Background: a hand-squeezed kitchen tool has two chrome-plated metal handles, and each needs a covering that is comfortable and secure in a wet hand.

Measure from the middle of the handle's seat floor:

- The floor is 61 mm long and 13.5 mm wide, between metal ends that lean outward 8° and stand 6.8 mm high.
- A spine runs along it, 7.4 mm wide at the floor, with a 3 mm groove down its middle. Its sides draft 2°.
- The spine's crest is an arc of 170 mm radius, 8 mm high at a point 5 mm toward the tool's hinge.
- Two 2.5 mm holes cross the spine, 2 mm above the floor and 18 mm either side of the middle.

The covering may rise 15 mm above the floor. It takes a 300 N squeeze, must not creep or turn, and must leave no gap for water. It meets juice and hot soapy water. Quantity: 200,000 a year.

A sleeve made separately could not fill the groove and cross-holes, and would let water under it. So I mould TPE onto the plated handle. By itself it doesn't bond to chrome, so the shape has to hold it: the material runs through both 2.5 mm holes, fills the groove and butts against the metal ends.

That shape holds the grip but doesn't seal it. TPE shrinks about 1.5% as it cools, so without a bond the 12.5 mm beyond each hole draws back about 0.2 mm from the metal end, and water gets in. So the seat is degreased and given a primer that bonds this TPE to chrome and stands hot soapy water, over the floor, the spine and both metal ends. A mask keeps it off the chrome that shows.

The bonded TPE can't draw back, and stays stretched by about 1.5% instead. At a modulus of about 5 MPa it pulls with 5 × 0.015 = 0.08 MPa, where a sound bond of rubber to metal holds over 1 MPa. So the ends stay shut.

The outside is a D section, 10.8 mm high in the middle and well inside the 15 mm allowed. It is bowed lengthwise on a 170 mm radius, like the spine below it, and falls to about 7.8 mm at the ends. There it still stands about 1 mm above the metal, so the palm rests on the soft part.

About 3 mm of TPE lies on either side of the spine. The outer corners have a 5 mm radius for the fingers, and the sides lean 3° so that the grip leaves the mould.

The part in FreeCAD (millimetres):

```python
"""Grip, moulded onto the handle's primed seat."""

import FreeCAD as App
import Part
from FreeCAD import Vector
from math import cos, radians, sin, sqrt, tan

DIE_TILT = 6  # the metal handle's dies open this far off y, which stands square to the seat floor
CORE_DRAFT = 2
SEAT_DRAFT = 3
SMALL_R = 0.5
HANDLE_W = 13.5
CAMBER = 1.2
SWELL_L = 8
TIP_X = 182
GRIP_L = 61
GRIP_H = 10.8
GRIP_R = 5
GRIP_BOW = 170
GRIP_SLANT = DIE_TILT + CORE_DRAFT  # of the grip's ends
SPINE_W, SPINE_H, SPINE_CREST, GROOVE_W = 7.4, 8, -5, 3  # the grip covers a grooved spine
KEY_D, KEY_Y, KEY_PITCH = 2.5, 2, 36  # and runs through two holes across it


def slope(angle):
    return tan(radians(angle))


def prism(points, length):
    """The closed polygon through points, extruded along the vector length."""
    return Part.Face(Part.makePolygon(points + points[:1])).extrude(length)


def flanks(width, y, lean):
    """A long wedge that drafts the sides of what it trims: width wide at height y, and narrowing upward by lean."""
    reach = 2 * HANDLE_W
    low, high = width / 2 + reach * slope(lean), width / 2 - reach * slope(lean)
    section = [(-low, y - reach), (low, y - reach), (high, y + reach), (-high, y + reach)]
    return prism([Vector(-2 * TIP_X, v, z) for z, v in section], Vector(4 * TIP_X, 0, 0))


def crown(height, corner, lean):
    """The D section of the grip's outside."""
    side = height - CAMBER
    top = HANDLE_W / 2 - side * slope(lean)
    foot = -1  # below the seat floor, which trims it
    foot_w = HANDLE_W / 2 - foot * slope(lean)

    # each corner's arc touches the drafted side and the cambered top
    camber_r = (top**2 + CAMBER**2) / (2 * CAMBER)
    camber_centre = Vector(0, height - camber_r, 0)
    a = radians(lean)
    outward, upward = Vector(0, sin(a), cos(a)), Vector(0, cos(a), -sin(a))
    out = (Vector(0, 0, HANDLE_W / 2) - camber_centre).dot(outward) - corner
    up = sqrt((camber_r - corner) ** 2 - out**2)
    radial = outward * out + upward * up
    corner_centre = camber_centre + radial
    radial.normalize()
    middle = outward + radial
    middle.normalize()

    start = corner_centre + outward * corner
    mid = corner_centre + middle * corner
    end = corner_centre + radial * corner

    def other(p):
        return Vector(p.x, p.y, -p.z)

    base = Vector(0, foot, foot_w)
    edges = [
        Part.LineSegment(other(base), base),
        Part.LineSegment(base, start),
        Part.Arc(start, mid, end),
        Part.Arc(end, Vector(0, height, 0), other(end)),
        Part.Arc(other(end), other(mid), other(start)),
        Part.LineSegment(other(start), other(base)),
    ]
    return Part.Face(Part.Wire([e.toShape() for e in edges]))


def bow():
    """The arched outside of a grip, before its ends are trimmed."""
    centre, arc = Vector(0, GRIP_H - GRIP_BOW, 0), 30
    axis = Vector(0, 0, 1)
    return crown(GRIP_H, GRIP_R, SEAT_DRAFT).revolve(centre, axis, arc).rotated(centre, axis, -arc / 2)


def seat():
    """The room for a grip, between a handle's bolsters and round the arched spine that stiffens it."""
    arch = Part.makeCylinder(GRIP_BOW, 2 * HANDLE_W, Vector(SPINE_CREST, SPINE_H - GRIP_BOW, -HANDLE_W))
    length = GRIP_L + 2 * SWELL_L
    spine = (
        Part.makeBox(length, 2 * GRIP_H, 2 * HANDLE_W, Vector(-length / 2, -GRIP_H, -HANDLE_W))
        .common(arch)
        .common(flanks(SPINE_W, 0, CORE_DRAFT))
        .cut(flanks(GROOVE_W, 0, -CORE_DRAFT))
    )
    spine = spine.makeFillet(SMALL_R, [e for e in spine.Edges if isinstance(e.Curve, Part.Ellipse)])
    low = GRIP_L / 2
    high = low + 2 * GRIP_H * slope(GRIP_SLANT)
    outline = [(-low, 0), (low, 0), (high, 2 * GRIP_H), (-high, 2 * GRIP_H)]
    room = prism([Vector(x, y, -HANDLE_W) for x, y in outline], Vector(0, 0, 2 * HANDLE_W)).cut(spine)
    return room.makeFillet(SMALL_R, [e for e in room.Edges if e.CenterOfMass.y < 1e-4])


def keys():
    """The two holes across a spine, or what fills them."""
    return [
        Part.makeCylinder(KEY_D / 2, HANDLE_W, Vector(x, KEY_Y, -HANDLE_W / 2))
        for x in (-KEY_PITCH / 2, KEY_PITCH / 2)
    ]


result = seat().multiFuse(keys()).common(bow()).removeSplitter()
Part.show(result)
```
